- Job: the front cross wall of a survey drone's centre section. It ties the upper and lower skins together and takes the nose pod's loads.
- Datum: x from the centreline, z up from the chord plane.
- Skins: the belly's inner face is at z = -23. The back's inner face falls from about z = 48 at the centre to 31 at x = ±316.
- Belly frame: 6 mm plywood, glued to the belly skin. Its front edge is bonded to the wall's rear face from z = -22.9 to -16.9 and ties the wall to the lower skin.
- Side ribs occupy x = ±316 to ±320, with slots from z = -8 to 8.
- Two 6 mm longerons meet the wall at x = ±124 to ±130, with tabs from z = -8 to 8.
- The pod's 36 mm round duct passes through at x = 0, z = 0 and is bonded there.
- Loads through the duct: 70 N forward thrust and 100 N aft at launch.
- Cooling air must reach the electronics behind the middle and a battery on each side. An 18 mm switch nut about 30 mm ahead of the wall, at x = 217 and z = -23 to -17, must be reached from behind.
- 200 a year.

The wall is flat and mostly has to locate its neighbours, so I laser-cut it from 4 mm birch plywood and varnish it. Its top edge follows the back skin; the bottom is straight.

Tabs at both ends enter the side ribs, and two 6.2 × 16.2 mm slots take the longerons, so the frame squares itself before gluing. The duct hole is 36.2 mm, which leaves 0.1 mm all round for adhesive. The launch load shears that joint at 100 N / (π × 36 × 4 mm²) = 0.22 MPa, which is low for a structural glue.

Two 30 mm holes at x = ±60 feed air to the electronics. An 80 × 28 mm opening with 12 mm corners on each side feeds the batteries, and the right one also lets a cranked spanner reach the switch nut. A flat one won't do, as the nut's top lies about 8 mm below the opening's lower edge. About 14 mm of wood remains under these openings.

The part in CadQuery (millimetres):

```python
"""Front bulkhead, drawn lying flat: its y is the brief's z, and its z runs forward from the wall's rear face."""

import math
import cadquery as cq

SEAM = 320
KINK = 1415
NOSE_Y, SWEEP, NOSE_BLEND = 23, 22.4, 420
WING_ROWS = [  # x, trailing edge, height, depth, length of the lower nose, end of the flat belly
    (0, 670, 60, 24, 62, 420), (160, 654, 58, 24, 56, 420), (320, 602, 52, 24, 46, 416),
    (450, 546, 43, 22, 56, 340), (600, 495, 30, 17, 72, 290), (700, 483, 24, 14.5, 74, 295),
    (800, 492, 20, 13, 72, 317), (900, 514, 18, 12, 70, 345), (1050, 554, 15.5, 11, 66, 390),
    (KINK, 652, 11, 9.5, 56, 515)]
UPPER_SHAPE = (2.6, 1.0, -3.6, 1.0)  # reflexed upper side, a polynomial in the chord fraction
SKIN = 1.0
BOND = 0.1
LINING = SKIN + BOND
BELLY = -WING_ROWS[0][3]
FLOOR = BELLY + LINING
WEB, HEAVY_WEB, SLOT_PLAY = 4, 6, 0.2
INNER_X, LONGERON_X = SEAM - WEB, 124
FRONT_Y = 104
TAB_Z = (-8, 8)
SWITCH_AT = (217, 69)
DUCT_D = 36


def steps(first, last, count):
    return [first + (last - first) * k / count for k in range(count + 1)]


def fair_curve(rows, column):
    """A cubic spline along the span through one column of the rows, level at its first row."""
    xs, vs = [r[0] for r in rows], [r[column] for r in rows]
    rates = [(b - a) / (q - p) for a, b, p, q in zip(vs, vs[1:], xs, xs[1:])]
    slopes = [0, *rates]
    for _ in range(30):
        for i in range(1, len(rates)):
            a, b = xs[i] - xs[i - 1], xs[i + 1] - xs[i]
            slopes[i] = (3 * (b * rates[i - 1] + a * rates[i]) - b * slopes[i - 1] - a * slopes[i + 1]) / (2 * (a + b))

    def value(x):
        x = max(abs(x), xs[0])
        k = min(sum(start <= x for start in xs), len(rates)) - 1
        h = xs[k + 1] - xs[k]
        t = (x - xs[k]) / h
        return (1 - t) ** 2 * ((1 + 2 * t) * vs[k] + t * h * slopes[k]) + t * t * ((3 - 2 * t) * vs[k + 1] + (t - 1) * h * slopes[k + 1])

    return value


trailing, crown = (fair_curve(WING_ROWS, column) for column in (1, 2))


def leading(x):
    return NOSE_Y + math.tan(math.radians(SWEEP)) * (math.hypot(x, NOSE_BLEND) - NOSE_BLEND)


def aerofoil(x, t, inset=0):
    """y and z of the upper side at the chord fraction t squared, inset below the surface."""
    if inset:
        y, z = aerofoil(x, t)
        (y0, z0), (y1, z1) = aerofoil(x, 0.999 * t), aerofoil(x, min(1.001 * t, 1))
        rate = inset / math.hypot(y1 - y0, z1 - z0)
        return y + rate * (z1 - z0), z - rate * (y1 - y0)
    u = t * t
    y = leading(x) + u * (trailing(x) - leading(x))
    return y, crown(x) * t * (1 - u) * sum(c * u ** k for k, c in enumerate(UPPER_SHAPE)) + SKIN * u


def height(x, y, inset=0):
    low, high = 0, 1
    for _ in range(20):
        t = (low + high) / 2
        found, z = aerofoil(x, t, inset)
        low, high = (t, high) if found < y else (low, t)
    return z


def both_sides(*spots):
    return [(side * x, y) for side in (1, -1) for x, y in spots]


def web_edge(rear_y, thick, places, inset=LINING):
    """Points of an upright web's top edge that keep both of its faces under the skin."""
    return [(x, min(height(x, y, inset) for y in (rear_y, rear_y - thick))) for x in places]


top = web_edge(FRONT_Y, WEB, steps(-INNER_X, INNER_X, 16))
floor = FLOOR + 0.2
tab_width = TAB_Z[1] - TAB_Z[0]

wall = (
    cq.Workplane("XY")
    .moveTo(-INNER_X, floor)
    .lineTo(*top[0])
    .spline(top[1:], parameters=list(range(len(top))), includeCurrent=True)
    .lineTo(INNER_X, floor)
    .close()
    .extrude(WEB)
)
tabs = cq.Workplane("XY").rect(2 * SEAM, tab_width).extrude(WEB)
longeron_slots = (
    cq.Workplane("XY")
    .pushPoints(both_sides((LONGERON_X + HEAVY_WEB / 2, 0)))
    .rect(HEAVY_WEB + SLOT_PLAY, tab_width + SLOT_PLAY)
    .extrude(WEB)
)
# air for the packs, and the way to the switch's nut
pack_openings = (
    cq.Workplane("XY")
    .pushPoints(both_sides((SWITCH_AT[0], 5)))
    .rect(80, 28)
    .extrude(WEB)
    .edges("|Z")
    .fillet(12)
)

result = (
    wall.union(tabs)
    .cut(longeron_slots)
    .cut(pack_openings)
    .faces(">Z")
    .workplane(origin=(0, 0, 0))
    .pushPoints([(0, 0)])
    .hole(DUCT_D + SLOT_PLAY)
    .pushPoints(both_sides((60, 20)))
    .hole(30)  # cooling air
)
```
